- Clamps one leg of a swinging arm to the square end of its drive shaft. Each arm has two legs, so 200 are needed a year.
- Datum: the shaft's axis. The square is 19 mm across flats, with its corners rounded to 25 mm diameter.
- The joint between arm and cap runs through two opposite corners of the square. The arm's leg is 11 mm wide and its joint face stops 0.5 mm short of the axis.
- In that face are two M6 threads, 20 mm either side of the axis and 13 mm deep.
- Worst load: 200 N m on the arm, half through each leg, in both directions, with no play allowed.
- Weld spatter and dust.

A cap that splits the square across its corners gets a V-shaped seat. With radii of 1.25 mm in the corners of both halves, tightening it presses all four flats at once, and that removes the play. The cap also stops 0.5 mm short of the axis, so a 1 mm gap remains and the screws always pull on the shaft.

With 100 N m on one leg, and contact only at the flats' ends 8.1 mm from their middles, each flat carries 3.1 kN. Two of them push the cap off with 4.4 kN. Two M6 screws of class 12.9 hold about 15 kN each.

The cap is only 11 mm wide, and a 6.6 mm hole leaves 2.2 mm beside it. Hence 42CrMo4, milled in profile and blackened.

The ears are 12.5 mm thick under the screw heads. The middle rises to 21 mm from the axis, which leaves about 8 mm behind the V. The radii in the seat's corners are 1.25 mm, so that its flats reach 8.25 mm from their middles and the shaft's only 8.1 mm. Radii of 2 mm would end the seat's flats at 7.5 mm, and the shaft's edges would foul them by 0.09 mm and keep the flats from seating. The arm's half of the seat has such 2 mm radii, and its designer is asked to bring them down to 1.25 mm; until then the arm's own flats do not seat.

The inside corners between ears and middle have a radius of 1.25 mm too, since no profile cutter leaves them sharp. It ends 0.4 mm short of the screw heads.

The model, in FreeCAD:

```python
"""Arm cap."""

import FreeCAD as App
import Part
from FreeCAD import Vector

CLEAR = {3: 3.4, 4: 4.5, 5: 5.5, 6: 6.6, 8: 9, 10: 11, 12: 13.5}
SQUARE = 19
LEG_IN = 24.5
LEG_OUT = 35.5
HUB_HALF = 26
SPLIT = 0.5
CAP_SCREW_AT = 20
CAP_EAR = 13
CAP_CROWN = 21
SEAT_ROOT = 1.25  # clears the shaft's edges in the seat, and the screw heads beside the middle
X, Y, Z = Vector(1, 0, 0), Vector(0, 1, 0), Vector(0, 0, 1)
SIDES = (-1, 1)
SQUARE_TO_SPLIT = (X + Z).normalize()  # the way from an arm cap to its arm
ALONG_SPLIT = (X - Z).normalize()


def prism(x_dir, y_dir, depth, *corners):
    """A polygon, extruded by depth each way along Y; a corner's third number is its radius."""
    points = [x_dir * c[0] + y_dir * c[1] for c in corners]
    outline = Part.makePolygon([p - Y * depth for p in points + points[:1]])
    solid = Part.Face(outline).extrude(Y * (2 * depth))
    for point, (x, y, *radius) in zip(points, corners):
        if radius:
            # the middle of a corner's edge lies at y = 0
            edges = [e for e in solid.Edges if e.CenterOfMass.distanceToPoint(point) < 0.001]
            solid = solid.makeFillet(radius[0], edges)
    return solid


def bore(points, out, d, depth):
    """Holes with a flat floor, or through."""
    return [Part.makeCylinder(d / 2, depth, p, out * -1) for p in points]


def square_seat():
    a = SQUARE / 2
    return prism(X, Z, LEG_OUT, (-a, -a, SEAT_ROOT), (a, -a, SEAT_ROOT), (a, a, SEAT_ROOT), (-a, a, SEAT_ROOT))


half = [(HUB_HALF, -SPLIT), (HUB_HALF, -CAP_EAR), (CAP_SCREW_AT - 6, -CAP_EAR, SEAT_ROOT), (CAP_SCREW_AT - 12, -CAP_CROWN, 6)]
part = prism(ALONG_SPLIT, SQUARE_TO_SPLIT, (LEG_OUT - LEG_IN) / 2, *half, *[(-a, *rest) for a, *rest in half[::-1]])
part = part.cut(square_seat())
for hole in bore([ALONG_SPLIT * (a * CAP_SCREW_AT) - SQUARE_TO_SPLIT * CAP_EAR for a in SIDES], SQUARE_TO_SPLIT * -1, CLEAR[6], CAP_EAR):
    part = part.cut(hole)

result = part
Part.show(result)
```
